- One on each side of a cleaning robot, this arm carries the rear wiper bar. 600 a year.
- Datum: the rearmost of three M6 studs on the side wall, y forward, z up. The others stand at (22, -22) and (22, 38).
- The bar's mounting blocks lie against the arm's outer face, with M5 threads at (-68, -4) and (-68, 23).
- The bar's rear face is 94 mm behind the datum. The bar weighs 2.5 kg with its parts, and bumps reach 3 g. It must not sag by more than 1.5 mm through play.
- Keep clear of:
  - a cover's lower edge at y -9, z 16;
  - a 10 mm water pipe that crosses the arm's plane at (-46, 22);
  - a round flange that begins at y 39;
  - the base of each mounting block, which crosses the arm's plane behind y -79.
- Bolt heads go on from the inner face.
- Spray and sun.

Everything the arm joins lies in one plane, so it is a flat 4 mm sheet of 5052-H32, laser-cut, tumbled and anodised. It has no bends, and the same piece fits both sides.

The foot spreads over all three studs. The front two are 60 mm apart, and their 6.4 mm round holes leave 0.4 mm of play in all. At the bar, 116 mm behind them, that is 0.4 / 60 × 116 = 0.8 mm. The bolts' 5.5 mm holes, 27 mm apart and 26 mm before the bar's rear face, add 0.5 / 27 × 26 = 0.5 mm. Slots could slip, so there are none.

The neck is 28 mm high, from z -14 to 14. This passes 2 mm under the cover's edge and 3 mm under the pipe. Behind the pipe the tail turns up to z 31 to reach the upper bolt. It ends at y -78, 1 mm before the block's base.

Half the bar at 3 g is 37 N. At the datum stud this bends the neck with 37 × 94 = 3,500 N mm, or about 7 MPa in a section of 4 × 28 mm.

The model, in CadQuery:

```python
"""Bar arm. Its foot lies under the cover, on three studs in round holes; its tail turns up behind the spray pipe.
The datum stud stands at y -306, z 70 here."""

import cadquery as cq

CLEARANCE = {3: 3.4, 4: 4.5, 5: 5.5, 6: 6.6, 10: 11}
BAR_ARM_T, BAR_ARM_Z, BAR_ARM_EDGE, BAR_ARM_HOLE = 4, (56, 84), 10, 6.4
BAR_ARM_STUDS, BAR_ARM_SCREWS = [(-306, 70), (-284, 48), (-284, 108)], [(-374, 66), (-374, 93)]


def plate(points, thickness):
    """A plate that stands on x = 0, from its closed outline (y, z); the third number rounds that corner."""
    body = cq.Workplane("YZ").polyline([p[:2] for p in points]).close().extrude(thickness)
    for y, z, radius in points:
        body = body.edges(cq.selectors.NearestToPointSelector((thickness / 2, y, z))).fillet(radius)
    return body


(under, top), edge, (rear, (y, low), (_, high)), (tail, upper) = BAR_ARM_Z, BAR_ARM_EDGE, BAR_ARM_STUDS, BAR_ARM_SCREWS[1]
profile = [(tail - edge, under, 3), (rear[0] - edge, under, 6), (y - edge, low - edge, 6), (y + edge, low - edge, 6), (y + edge, high + edge, 6), (y - edge, high + edge, 8),
           (y - 2 * edge, top, 6), (tail + edge, top, 3), (tail + edge, upper + edge - 2, 3), (tail - edge, upper + edge - 2, 3)]
arm = (
    plate(profile, BAR_ARM_T)
    .cut(cq.Workplane("YZ").pushPoints(BAR_ARM_STUDS).circle(BAR_ARM_HOLE / 2).extrude(BAR_ARM_T))
    .cut(cq.Workplane("YZ").pushPoints(BAR_ARM_SCREWS).circle(CLEARANCE[5] / 2).extrude(BAR_ARM_T))
)

result = arm
```
